- Sets the axial place of a small mitre gear on a robot's wrist shaft, and so its mesh with the mating gear.
- Distances are taken along the shaft from the point where the two gear axes cross.
- The gear's back face must lie at 20 mm. The next ball bearing, 8 x 16 x 5, starts at 22 mm.
- The shaft is 8 mm in diameter. The bearing's inner ring is about 10.5 mm across at its face; its outer ring stands still.
- Gear, shaft and inner ring turn together, at up to 5,000 rpm.
- The gear pushes toward the bearing with about 30 N at peak torque.
- Runs in grease. One per robot, 300 robots a year.

The length matters most here: any error in it moves the gear and changes the backlash. The piece is a plain ring 2 mm long, turned from C45 bar, so its two faces come out parallel and the length can be held or adjusted on the lathe.

The outside is 10.5 mm, no larger than the bearing's inner ring, so the spacer cannot rub on the standing outer ring. The bore is 8.1 mm and slides over the 8 mm shaft; the faces do the locating, so it needs no closer fit. The ring face has about 35 mm², and 30 N on it is under 1 MPa, so no hardening is needed. Tumbling removes burrs that would hold the faces apart.

The model, in CadQuery:

```python
"""Gear spacer. Its thickness sets the mitre gears' mesh."""

import cadquery as cq

MITRE_BACK = 20
CARTRIDGE_FROM = MITRE_BACK + 2  # from the point where the gear axes cross
WRIST_SHAFT, WRIST_COLLAR = 8, 10

result = (
    cq.Workplane("XY", origin=(0, 0, MITRE_BACK))
    .circle((WRIST_COLLAR + 0.5) / 2)
    .circle((WRIST_SHAFT + 0.1) / 2)
    .extrude(CARTRIDGE_FROM - MITRE_BACK)
)
```
